Ten small circuit boards a year, each 34 x 39 x 1.6 mm, have to be carried clear of a robot's aluminium base plate, as their soldered pins stand out 1.4 mm underneath. From the board's centre, with x pointing outward along the robot's arm, M2 x 10 screws go down through the board at x ±13.5, y ±16 and end flush with the underside of the 2 mm plate, and 2 mm pins stand 8 mm up from the plate at x ±13.5, y 0 and also place the board. A battery hood stands at x -17.5 and the arm's housing at x 17.5, and ribs 3.2 mm wide run from the hood along lines 36° to either side of the arm, through the robot's centre at x -47.5; the place is dry and indoors.

The tray is an insulating spacer that must sit exactly between its neighbours. It is printed in ABS on its floor, without support.

Its height follows from the screws: 10 mm less 1.6 mm of board and 2 mm of thread in the plate leaves 6.4 mm. The floor is 3 mm thick, so the pins have 3.4 mm of room and cannot reach the metal.

The board rests on a 2 mm rim and on four posts 7 mm across round the screws, which keep it from bending when they are tightened. The outline of 34.6 x 40 mm leaves 0.2 mm to the hood and to the arm's housing. Its corners are rounded by 1 mm, because a sharp inner corner would touch the ribs.

The inner pin gets a round hole of 2.2 mm and places the tray. The outer one gets a slot and aims it, so a small error in the printed spacing does no harm.

The part in OpenSCAD (millimetres):

```openscad
// Board tray.

$fn = 96;

LEAD_IN = 0.4;
M2_LOOSE = 2.4;
TRAY_DOWEL = [2, 10];
DOWEL_PLAY = 0.2;
SLOT_TRAVEL = 0.6;  // a pin's slot is this much longer than wide
WINDOW_R = 1;
TRAY_L = 34.6;
TRAY_W = 40;
TRAY_H = 6.4;
TRAY_RIM = 2;
TRAY_FLOOR = 3;
TRAY_POST_D = 7;
BOARD_SCREWS = [for (x = [-13.5, 13.5], y = [-16, 16]) [x, y]];
BOARD_DOWEL_PITCH = 27;  // through tray and board
eps = 0.01;

// The room for one pin, up from z = 0, with its lead-in.
module pin_seat(d, depth, travel = 0) {
    r = d / 2;
    ends = [-travel / 2, travel / 2];
    hull()
        for (x = ends)
            translate([x, 0, -eps])
                cylinder(r = r, h = depth + eps);
    hull()
        for (x = ends)
            translate([x, 0, -eps])
                cylinder(r1 = r + LEAD_IN + eps, r2 = r, h = LEAD_IN + eps);
}

// The room for two pins in a row along x: a hole places the piece and a slot aims it.
module pin_seats(d, pitch, depth) {
    width = d + DOWEL_PLAY;
    translate([-pitch / 2, 0, 0])
        pin_seat(width, depth);
    translate([pitch / 2, 0, 0])
        pin_seat(width, depth, SLOT_TRAVEL);
}

module tray() {
    difference() {
        linear_extrude(TRAY_H)
            offset(r = WINDOW_R)
                square([TRAY_L - 2 * WINDOW_R, TRAY_W - 2 * WINDOW_R], center = true);

        // room for the board's pins
        translate([0, 0, TRAY_FLOOR])
            linear_extrude(TRAY_H)
                difference() {
                    square([TRAY_L - 2 * TRAY_RIM, TRAY_W - 2 * TRAY_RIM], center = true);
                    for (p = BOARD_SCREWS)
                        translate(p)
                            circle(d = TRAY_POST_D);
                }

        for (p = BOARD_SCREWS)
            translate([p[0], p[1], -eps])
                cylinder(d = M2_LOOSE, h = TRAY_H + 2 * eps);

        pin_seats(TRAY_DOWEL[0], BOARD_DOWEL_PITCH, TRAY_H);
    }
}

tray();
```
